This is the right half of the tower that carries a toy lift's boom. Datum: the slew axis at the deck's top; x rearward, y to the right from the seam with the left half, z up.

The boom's foot, 24 mm wide and 9 mm in radius, turns at x −28.5, z 37 on a 4 mm pin. The pin comes from the left and its barbs, 5 mm across, spring open at y 17.7. Allow 80 N on it.

The left half brings 2.6 mm pegs, 3 long: at the seam at x −30.5, z 20 and x −27, z 6, and on the end of a 3 mm axle at x 19, z 16, from y 3.2. That axle carries the boom's cylinder, which pushes with up to 79 N.

The deck has a slot 10 × 1.4 mm, 3 deep, at x −12, y 14.8. Slots 5.2 mm long at x −31 and 16 run from y 13.4 to 15.25, with a catch under the outer edge 5.3 mm down. A locker begins at y 19 and a hood at x 29. A handrail's leg, 2.4 mm thick and 22 high, stands at x −38.5, y 16.5 on a foot 3.8 mm across. Yearly: 50,000.

Two forces of about 80 N meet here, one at the boom's pin and one at the cylinder's axle, and the deck must hold both. I make the half as an ABS cheek, 1.4 mm thick with a rim turned in to y 12.2, which leaves the boom 0.2 mm. Injection moulding forms it in one piece with its bosses.

The pin's bore is 4.3 mm and runs from y 12.2 out to 17.5, through a boss that stands 2 mm proud of the cheek. Half the 80 N on 4 × 5.3 mm is 1.9 MPa. The outer edge is left square, because the pin's barbs catch on it.

The axle's peg ends in a boss that reaches in to y 3.2, far from the cheek, so a rib runs from it down to the cheek's lower rim. A front wall reaches to the seam and ends at z 31, clear of the turning boom foot. Below z 9 the front edge falls back, by 3 mm at the deck, for the handrail's foot. Above that, its 0.3 mm chamfer clears the rail's leg by √(0.8² + 1.0²) − 1.2 = 0.08 mm. Mouldings vary by more, so the two may touch; the slim leg then gives way.

A wide tab places the cheek on the deck, and two hooks keep it from lifting.

CAD program (build123d, mm):

```python
"""Tower right. The origin lies on the slew axis, 60 mm below the deck's top."""

import math
from functools import cache
from build123d import *

WALL = 1.4
THIN = 1.1  # rims, ribs and small shells
DRAFT = 1.0
FIT_DRAFT = 0.6  # axles, bores and long posts
SHUT_OFF = 3.0  # openings where the halves of a mould meet
LEAD = 0.3  # lead-in chamfers
PLAY = 0.2  # at each side of a fork, and under a barb
RUN = 0.3  # on a running diameter
TIGHT = 0.08  # interference of tabs in their slots and of round pegs in hexagonal holes
PEG, PEG_LEN, BOSS = 2.6, 3.0, 4.8
TAB, WIDE_TAB, TAB_LEN = 6.0, 10.0, 3.0
PIN, MAIN_PIN = 3.0, 4.0
SNAP_LEN, SNAP_W, SNAP_T, SNAP_HEAD = 5.5, 5.0, 1.05, 1.2  # the kit's snap hook, strained 2.1% on its way in
BARB = 0.5
AXLE_STEP = 0.4
DECK_Z = (54.0, 60.0)
FLOOR = DECK_Z[1]
FOOT = (-28.5, 97.0)
TOWER_Y, TOWER_R, TOWER_FRONT_Z, TOWER_CHIN = 15.5, 9.5, 91.0, (69.0, 3.0)  # chin: where it begins, how far it falls back
TOWER_TAIL = (24.0, 80.0)
TOWER_PEGS, TOWER_TAB_X, TOWER_SNAPS, TOWER_BOSS = [(-30.5, 80), (-27, 66)], -12.0, (-31.0, 16.0), 2.0
LOWER_Y = 12.0
BASE_EYE = (5.5, 6.0)
BOOM_BASE = (19.0, 76.0)


def side(y):
    """The plane y to the left of the middle; its normal points outward."""
    return Plane.XZ.offset(y)


def slope(depth, angle=DRAFT):
    return depth * math.tan(math.radians(angle))


def outward(angle):
    return Vector(math.cos(angle), math.sin(angle))


def drafted(part, amount, mode=Mode.ADD, angle=DRAFT, both=False):
    """Extrudes the open sketches; their sides lean in by the draft angle."""
    solids = []
    for face, plane in zip(part.pending_faces, part.pending_face_planes):
        for way in (1, -1) if both else (1,):
            along = plane.z_dir * amount * way
            prism = Solid.extrude(face, along)
            sides = [f for f in prism.faces() if abs(f.normal_at().dot(plane.z_dir)) < 0.5]
            solids.append(prism.draft(sides, Plane(plane.origin, z_dir=along), angle))
    part.pending_faces, part.pending_face_planes = [], []
    add(solids, mode=mode)


def turned(plane, spots, profile, mode=Mode.ADD):
    """Revolves a profile of (diameter, height) about the plane's normal at each spot."""
    points = [(0, 0, profile[0][1]), *((d / 2, 0, h) for d, h in profile), (0, 0, profile[-1][1])]
    solid = Solid.revolve(Face(Wire.make_polygon(points)), 360, Axis.Z)
    add([solid.moved(plane.location * Pos(*spot)) for spot in spots], mode=mode)


def post(d, start, end, angle=FIT_DRAFT):
    """Profile that is d across at start and widens toward end."""
    return [(d, start), (d + 2 * slope(abs(end - start), angle), end)]


def peg_holes(plane, spots, start, end, d=PEG):
    """Hexagonal holes with a lead-in; the flats grip a round peg of diameter d and yield without splitting the boss."""
    across, way = d - TIGHT, math.copysign(1, end - start)
    corners = [outward(k * math.tau / 6) * across / math.sqrt(3) + (0, 0, start) for k in range(6)]
    hole = Solid.extrude(Face(Wire.make_polygon(corners)), (0, 0, end - start))
    add([hole.moved(plane.location * Pos(*spot)) for spot in spots], mode=Mode.SUBTRACT)
    turned(plane, spots, [(across + 2 * LEAD, start), (across - PLAY, start + way * (LEAD + PLAY / 2))], Mode.SUBTRACT)


def cored(plane, spots, start, end, d=PEG):
    """Cores a boss out beyond its peg hole."""
    wide = d - TIGHT - PLAY
    turned(plane, spots, [(wide, start), (wide - 2 * slope(abs(end - start), FIT_DRAFT), end)], Mode.SUBTRACT)


def sockets(plane, spots, root, d=PEG):
    """Cored bosses from the wall at root to the plane, for pegs of diameter d."""
    turned(plane, spots, post(d + BOSS - PEG, 0, root))
    peg_holes(plane, spots, 0, min(PEG_LEN, root), d)
    if root > PEG_LEN:
        cored(plane, spots, PEG_LEN, root, d)


def axle_socket(spot, width, root, d=PIN):
    end = width / 2 + PLAY
    sockets(side(end), [spot], root - end, d - AXLE_STEP)


def bearing(spot, d, start, root, outside, far=False):
    """A boss from the wall at root in to start, bored for a pin of diameter d; the far one has a square edge for the pin's barbs."""
    hole = d + RUN
    turned(side(0), [spot], post(hole + 2 * THIN, start, root))
    if far:
        bore = [(hole + 2 * LEAD, start), *post(hole, root, start + LEAD)[::-1], (hole, outside)]
    else:
        bore = [*post(hole, root, start)[::-1], (hole, outside - LEAD), (hole + 2 * LEAD, outside)]
    turned(side(0), [spot], bore, Mode.SUBTRACT)


def facing(origin, along, barb):
    """The place of a snap hook: z runs along it from its root, y points the way of its barb."""
    return Plane(origin, x_dir=Vector(barb).cross(Vector(along)), z_dir=along).location


def into_deck(x, y, barb):
    return facing((x, y, FLOOR), (0, 0, -1), (*barb, 0))


def taper(sections):
    """A solid through rectangles of (half width, from y, to y, z)."""
    return Solid.make_loft([Wire.make_polygon([(-x, a, z), (x, a, z), (x, b, z), (-x, b, z)]) for x, a, b, z in sections], ruled=True)


def hooks(places, length=SNAP_LEN, width=SNAP_W, root=SNAP_T, barb=BARB, draft=0.0):
    """Snap hooks with a ramp and a square catch; those that stand along the mould's pull take a draft and narrow toward the tip."""
    lean, end = slope(length, draft), length + SNAP_HEAD
    section = [(-root, 0), (0, 0), (lean, length), (barb, length), (barb, length + PLAY), (lean, end), (lean - min(root, THIN), end)]
    hook = Solid.extrude(Face(Wire.make_polygon([(-width / 2, y, z) for y, z in section])), (width, 0, 0))
    if draft:
        hook &= taper([(width / 2 - slope(z, SHUT_OFF), -2 * root, 2 * root, z) for z in (0, end)])
    add([hook.moved(place) for place in places])


def tabs(plane, spots, thickness=WALL, width=TAB, turn=0):
    """Flat tabs with cut corners that point down from each spot, or turned by that angle."""
    half = width / 2
    points = [(-half, LEAD), (-half, LEAD - TAB_LEN), (LEAD - half, -TAB_LEN), (half - LEAD, -TAB_LEN), (half, LEAD - TAB_LEN), (half, LEAD)]
    tab = Solid.extrude(Face(Wire.make_polygon(points)), (0, 0, thickness))
    add([tab.moved(plane.location * Pos(*spot) * Rot(0, 0, turn)) for spot in spots])


def span(x0, x1, y0, y1, radius=0.0, mode=Mode.ADD):
    """A rectangle between those bounds, in the open sketch."""
    with Locations(((x0 + x1) / 2, (y0 + y1) / 2)):
        RectangleRounded(x1 - x0, y1 - y0, radius, mode=mode) if radius else Rectangle(x1 - x0, y1 - y0, mode=mode)


def discs(spots, radius, mode=Mode.ADD):
    with Locations(*spots):
        Circle(radius, mode=mode)


def tower_hooks(way):
    return [into_deck(x, way * (TOWER_Y - WALL + SNAP_T), (0, way)) for x in TOWER_SNAPS]


@cache
def tower_shell():
    front, back, root = FOOT[0] - TOWER_R, FOOT[0] + TOWER_R, TOWER_Y - WALL
    chin = [(front + TOWER_CHIN[1], FLOOR), (front, TOWER_CHIN[0])]
    with BuildPart() as part:
        with BuildSketch(side(LOWER_Y + PLAY)) as cheek:
            Polygon(*chin, (front, FOOT[1]), (back, FOOT[1]), (back, TOWER_TAIL[1]), TOWER_TAIL, (TOWER_TAIL[0], FLOOR), align=None)
            discs([FOOT], TOWER_R)
        extrude(amount=TOWER_Y - LOWER_Y - PLAY - LEAD)
        with BuildSketch(side(TOWER_Y - LEAD)):
            add(cheek.sketch_local)
        drafted(part, LEAD, angle=45)
        with BuildSketch(side(LOWER_Y + PLAY)):
            add(cheek.sketch_local)
            offset(amount=-WALL, kind=Kind.INTERSECTION)
        extrude(amount=root - LOWER_Y - PLAY, mode=Mode.SUBTRACT)
        with BuildSketch(side(LOWER_Y + PLAY)):
            Polygon(*chin, (front, TOWER_FRONT_Z), (front + WALL, TOWER_FRONT_Z), *[(x + WALL, z) for x, z in chin[::-1]], align=None)
        drafted(part, -LOWER_Y - PLAY, angle=FIT_DRAFT)
        with BuildSketch(side(root)):  # a rib under the cylinder's axle
            span(BOOM_BASE[0] - THIN / 2, BOOM_BASE[0] + THIN / 2, FLOOR + WALL / 2, BOOM_BASE[1])
        drafted(part, BASE_EYE[1] - root, angle=FIT_DRAFT)
        tabs(side(root), [(TOWER_TAB_X, FLOOR)], width=WIDE_TAB)
        hooks(tower_hooks(-1))
    return part.part


with BuildPart() as part:
    add(tower_shell())
    turned(side(0), [FOOT], post(MAIN_PIN + RUN + 2 * THIN, TOWER_Y + TOWER_BOSS, TOWER_Y))
    bearing(FOOT, MAIN_PIN, LOWER_Y + PLAY, TOWER_Y - WALL, TOWER_Y + TOWER_BOSS, far=True)
    sockets(side(0), TOWER_PEGS, TOWER_Y - WALL)
    axle_socket(BOOM_BASE, BASE_EYE[1], TOWER_Y - WALL)
    mirror(about=Plane.XZ, mode=Mode.REPLACE)

result = part.part
```
